Background: a robot's closed battery box, 91 x 46 x 22.2 mm and 130 g with its cells, sits between the frame and the deck. It has no mounting holes. It must come out to the rear for charging and go back to the same place, so it needs a carrier.

Origin on the frame's top face, x to the rear:
- a fixed round screw head, 5.5 mm wide and 3 mm high, at x = -24 serves as the stop;
- 3.4 mm holes through the 2 mm frame at x = 0 and 24, reached only from below;
- the deck is 30 mm above the frame, and leads need 4 mm of that over the box;
- the box covers x = -28.5 to 62.5, so it passes over the stop.

Nobody can see the holes while pushing the box in, so they must line up by themselves. Screws are undone weekly in term time. 3,000 a year.

Height decides the thickness. The box must clear a 3 mm screw head, yet box and carrier may fill only 26 mm, which leaves 3.8 mm under the box. A 3 mm plate with 0.5 mm foam tape gives 3.5 mm: the box passes 0.5 mm over the head and the leads keep 4.3 mm.

The plate is aluminium 5052-H32, laser cut to 68 x 30 mm, with two M3 threads at x = 0 and 24. Threads in the plate mean that no nut has to be held above the frame. Three millimetres give six turns of M3, and metal stands up to weekly use better than a thread in plastic.

The front edge has a 90-degree V. Pushed in from the rear, it closes on the round stop head with 0.1 mm of play and places the plate's front end both along and across. It does not square the plate, which can still swing about the head: one degree carries the threads 0.4 and 0.8 mm off their holes, where a screw has 0.2 mm of room. So on the stop alone the threads do not line up by themselves. Before the plate is made, the frame's designer is therefore asked for two more 3.4 mm holes, which the drawing still lacks, at x = 20 and 17.85 mm to either side of the middle line, for screws like the stop as guides. The box passes over their heads as it does over the stop's. A screw can sit 0.2 mm out in its 3.4 mm hole, so the guides and the stop are all tightened with the bare plate screwed in place, the stop's head against the V and a slip of 0.1 mm paper between each guide and the plate. For this setting only, two turns of the same paper round each plate screw fill its 0.2 mm of room and centre the plate over the holes. The guides then stand 0.1 mm off the plate's sides, 44 mm behind the stop, and hold the rear thread, 48 mm behind it, to 0.1 x 48 / 44 = 0.11 mm across, within the screw's 0.2 mm. Had the plate been set off centre, it could be 0.2 + 0.11 = 0.31 mm. The V's corners are rounded, so it slides onto the head without catching.

CAD program (build123d, mm):

```python
"""Battery plate."""

import math
from build123d import *

CAP_HEADS = {2.5: (4.5, 2), 3: (5.5, 2.5), 4: (7, 3)}  # ISO 4762: head, key
MOUNT_PITCH = 24  # three holes in line for the battery plate: its stop and its two screws
PLATE_X, PLATE_SIZE, PLATE_R, STOP_PLAY = 7, (68, 30, 3), 3, 0.1
PLATE_SCREWS_X = (0, MOUNT_PITCH)


def plate_outline(hole):
    """Pushed in from the rear, its V finds the head of the stop screw, and two guide screws, which the frame has yet to get, keep it square"""
    with BuildSketch() as plate:
        with Locations((PLATE_X, 0)):
            RectangleRounded(*PLATE_SIZE[:2], PLATE_R)
        with Locations((-MOUNT_PITCH + (CAP_HEADS[3][0] / 2 + STOP_PLAY) * math.sqrt(2), 0)):
            Rectangle(PLATE_SIZE[1], PLATE_SIZE[1], rotation=135, align=Align.MIN, mode=Mode.SUBTRACT)
        fillet(plate.vertices().filter_by_position(Axis.Y, -PLATE_SIZE[1] / 3, PLATE_SIZE[1] / 3), PLATE_R / 2)
        with Locations(*[(x, 0) for x in PLATE_SCREWS_X]):
            Circle(hole / 2, mode=Mode.SUBTRACT)
    return plate.sketch


with BuildPart() as plate:
    extrude(plate_outline(3), amount=PLATE_SIZE[2])

result = plate.part
```
